A cart's drive unit moves up and down on four upright guides under a steel tray. I need one guide, 320 a year.

Take the tray's underside as zero. The tray has a 40 mm bore, widened to 44.5 over its top 3.2 mm, and a bearing ring covers part of the bore's top at +42.5. Below, a carrier slides on the guide in plain bronze bushes of 40 mm bore, between wipers. A coil spring with a 47 mm bore surrounds the guide. The carrier's underside moves between −177 and −217 and must not drop off when the cart is lifted. Nothing should hang below −240.

At peak drive, each guide's share of the thrust is 3.7 kN, acting at the floor, 277 below zero. The guide sees floor dust and many short strokes.

The guide is a cantilever from the tray. Its bending moment is 3.7 kN × 0.277 m = 1.02 kNm, which on a 40 mm bar gives about 163 N/mm². 42CrMo4 bears that; fatigue where the bar leaves the tray is to be tested.

It is turned, 259.3 long. The lower 217 is ground to 39.92 to run in the bushes and hard chromed against dust and wear. The next 39.3 is 40.06, an interference of 0.06 that is shrunk into the tray, so the bar keeps its full diameter at the most loaded section. A 2 mm taper between the two leads it in.

A head 44 across and 3 thick stops it from pulling down through the tray. Its top lies 0.2 below the bearing ring, which keeps it from rising.

The foot has an M8 thread, 18 deep, for a washer that catches the carrier at the end of its travel.

The model, in CadQuery:

```python
"""Guide rod. Shrunk into the tray at its full diameter; the slewing ring lies over its head.
The rod's foot is z = 0, and the tray's underside is z = 217. Heights such as TRAY_Z are above the floor."""

import cadquery as cq

PILOT = 2
STROKE = 20
TRAY_Z = 277
TRAY_T = 44.5
TRAY_TOP = TRAY_Z + TRAY_T
RING_Z = TRAY_TOP - PILOT
ROD_D = 40
ROD_HEAD = (44, 3)
ROD_SHRINK = 0.06
BRIDGE_Z = 180
BLOCK_H = 100
BLOCK_Z = BRIDGE_Z - BLOCK_H
ROD_BOTTOM = BLOCK_Z - STROKE
PITCH = {3: 0.5, 4: 0.7, 5: 0.8, 6: 1, 8: 1.25, 10: 1.5, 12: 1.75, 16: 2, 24: 3}
TAP_DRILL = {3: 2.5, 4: 3.3, 5: 4.2, 6: 5, 8: 6.8, 10: 8.5, 12: 10.2, 16: 14, 24: 21}
THREAD_DEPTH = {5: 12, 6: 16, 8: 18, 10: 20, 12: 24, 16: 32}
SUNK = 0.2
RUN = 0.08
EDGE = 0.5
TAPER = 2
THREAD = 8

shank_r = (ROD_D - RUN) / 2
seat_r = (ROD_D + ROD_SHRINK) / 2
head_r = ROD_HEAD[0] / 2
seat_z = TRAY_Z - ROD_BOTTOM
top_z = RING_Z - ROD_BOTTOM - SUNK
head_z = top_z - ROD_HEAD[1]

# Its outer corners are chamfered, and the slight step up to the seat is a taper.
rod = (
    cq.Workplane("XZ")
    .polyline([
        (0, 0),
        (shank_r - EDGE, 0),
        (shank_r, EDGE),
        (shank_r, seat_z),
        (seat_r, seat_z + TAPER),
        (seat_r, head_z),
        (head_r - EDGE, head_z),
        (head_r, head_z + EDGE),
        (head_r, top_z - EDGE),
        (head_r - EDGE, top_z),
        (0, top_z),
    ])
    .close()
    .revolve(360, (0, 0), (0, 1))
)

# Tapped to the usual depth, and drilled three pitches deeper.
thread = cq.Workplane("XY").circle(THREAD / 2).extrude(THREAD_DEPTH[THREAD])
drill = (
    cq.Workplane("XY")
    .circle(TAP_DRILL[THREAD] / 2)
    .extrude(THREAD_DEPTH[THREAD] + 3 * PITCH[THREAD])
)

result = rod.cut(thread).cut(drill)
```
